The touchscreen head of a serving robot needs a black surround for its screen. The head's plastic front is 285 × 195 mm, with slightly bowed sides and large round corners, and may be recessed for the surround. From the centre of that front, the screen's glass covers 236 × 138 mm and must stay bare to the touch. A camera barrel of 6 mm diameter looks out 80 mm below the centre. Its tip stands 3.7 mm above the back of the plastic, which stays 2.5 mm thick behind the surround. Greasy fingers and cleaning spray are the only loads. No fixing may show from the front. 2,000 robots a year.

The surround is flat and only has to look good and wipe clean, so it is lasered from black acrylic sheet. That gives a glossy face and clean edges with no mould. But the laser leaves stress in those edges, and a cleaning spray with alcohol would craze and crack them. So each surround is annealed after cutting, two hours at 80 °C and slowly cooled, which relieves that stress before the tape goes on.

At 1.5 mm it is thin enough to lie flush in a shallow recess. With the 2.5 mm of plastic behind it that makes 4 mm in all, so the camera's tip stays 0.3 mm below the surface, safe from a cloth.

The outline follows the head's front, about 2.3 mm inside its edge, so the plastic rim protects the acrylic. It measures 280.6 × 190.6 mm. The window is 236.6 × 138.6 mm, 0.3 mm clear of the glass all round, and the camera's hole is 6.8 mm. The border is wide enough for adhesive tape behind it, which leaves no screw in sight.

The model, in CadQuery:

```python
"""Face plate. z = 0 is its back, 1.5 mm below the head's front; only head_outline counts z from that front."""

import math
import cadquery as cq

PLAY = 0.3  # round an inlay, a lens or a screen in its seat
DRAFT = math.tan(math.radians(1))
BOTH = (1, -1)  # left, right
HEAD_PLAN = (143, 98, 98, 50, 43)
HEAD_RIM = 22
FACE_T = 1.5
TOUCH_SIZE = (236, 138)
EYE_Y = -80


def bow(reach, corner, span, radius):
    """Radius of a bowed side."""
    rise = reach - corner - radius
    return (rise**2 + span**2) / (2 * rise) + radius


def plan(workplane, shape, inset):
    """An outline in plan, drawn in by inset: four bowed sides and four corners."""
    half_x, half_y, x, y, radius = shape
    first = math.asin(y / (bow(half_x, x, y, radius) - radius))
    last = math.pi / 2 - math.asin(x / (bow(half_y, y, x, radius) - radius))
    start, middle, end = [
        (x + (radius - inset) * math.cos(a), y + (radius - inset) * math.sin(a))
        for a in (first, (first + last) / 2, last)
    ]
    outline = workplane.moveTo(start[0], -start[1])
    for s in BOTH:
        outline = (
            outline
            .threePointArc((s * (half_x - inset), 0), (s * start[0], s * start[1]))
            .threePointArc((s * middle[0], s * middle[1]), (s * end[0], s * end[1]))
            .threePointArc((0, s * (half_y - inset)), (-s * end[0], s * end[1]))
            .threePointArc((-s * middle[0], s * middle[1]), (-s * start[0], s * start[1]))
        )
    return outline.close()


def head_outline(z, inset):
    """The head's outline at z; it narrows toward the face."""
    inset += (z + HEAD_RIM) * DRAFT
    return plan(cq.Workplane("XY", origin=(0, 0, z)), HEAD_PLAN, inset)


window = (
    cq.Workplane("XY")
    .rect(TOUCH_SIZE[0] + 2 * PLAY, TOUCH_SIZE[1] + 2 * PLAY)
    .extrude(FACE_T)
    .edges("|Z")
    .fillet(2)
)
eye = cq.Workplane("XY").moveTo(0, EYE_Y).circle(3.4).extrude(FACE_T)

# Lasered from acrylic, then annealed against crazing: 2 h at 80 °C, slowly cooled, before the tape goes on
plate = head_outline(0, 2 + PLAY).extrude(FACE_T).cut(window).cut(eye)

result = plate
```
